- Seats a propeller on the rotating bell of a drone motor.
- Number needed: 192 a year, the same part for both senses of rotation.
- Datum: the bell's top face, flat to 84 mm diameter.
- From below: the shaft's pilot, 19.96 mm, stands 6 mm proud. Six 6.6 mm holes on a 60 mm circle lead through 10 mm of bell to M6 threads, 10 mm deep, in the shaft's flange.
- From above: a propeller hub 88 mm across and 30 mm thick, with a 20 mm bore and six 8.5 mm holes on a 60 mm circle. A 6 mm plate lies on top of it.
- Load: 1,170 N of thrust either way along the axis, and 137 N m.
- Weather, vibration, and propellers changed in the field.

Both neighbours want six screws on the same 60 mm circle, so the two sets have to share it. I turn the part from 7075 bar, for strong threads that are used again and again, and offset the sets by 30°.

The M6 screws go down into the shaft with their heads sunk in 11 mm counterbores, 7 mm deep, so the hub lies flat over them. The M8 propeller threads sit between. Centres are 15.5 mm apart, which leaves 15.5 - 4 - 5.5 = 6 mm of metal.

The body is 22 mm high. An M8 × 55 bolt through plate and hub then has 55 - 36 = 19 mm of thread. The drive torque is 137 / 0.03 / 6 = 760 N per bolt, a load that clamping friction can carry.

A 20 mm bore, 8 mm deep, centres the part on the shaft. A 19.9 mm spigot, 8 mm high with its chamfer, centres the propeller. The foot is 76 mm across and flares to an 86 mm seat under the hub.

CAD program (CadQuery, mm):

```python
"""Prop adapter. The bell's top face is at z = 98, not 0, and z points up to the propeller."""

import cadquery as cq

PROP_CIRCLE = 60
ADAPTER_Z = 98
SEAT_Z = 120
ADAPTER_OUT = [(37.5, ADAPTER_Z), (38, ADAPTER_Z + 0.5), (38, 108), (43, 113), (43, SEAT_Z), (9.95, SEAT_Z), (9.95, 127), (8.95, 128)]
ADAPTER_IN = [(10, 106), (10, ADAPTER_Z + 0.5), (10.5, ADAPTER_Z)]

adapter = (
    cq.Workplane("XZ")
    .polyline([*ADAPTER_OUT, (0, ADAPTER_OUT[-1][1]), (0, ADAPTER_IN[0][1]), *ADAPTER_IN])
    .close()
    .revolve(360, (0, 0, 0), (0, 1, 0))
    .copyWorkplane(cq.Workplane("XY", origin=(0, 0, SEAT_Z)))
    .polarArray(PROP_CIRCLE / 2, 0, 360, 6)
    .hole(8)
    .copyWorkplane(cq.Workplane("XY", origin=(0, 0, SEAT_Z)))
    .polarArray(PROP_CIRCLE / 2, 30, 360, 6)
    .cboreHole(6.6, 11, 7)
)

result = adapter
```
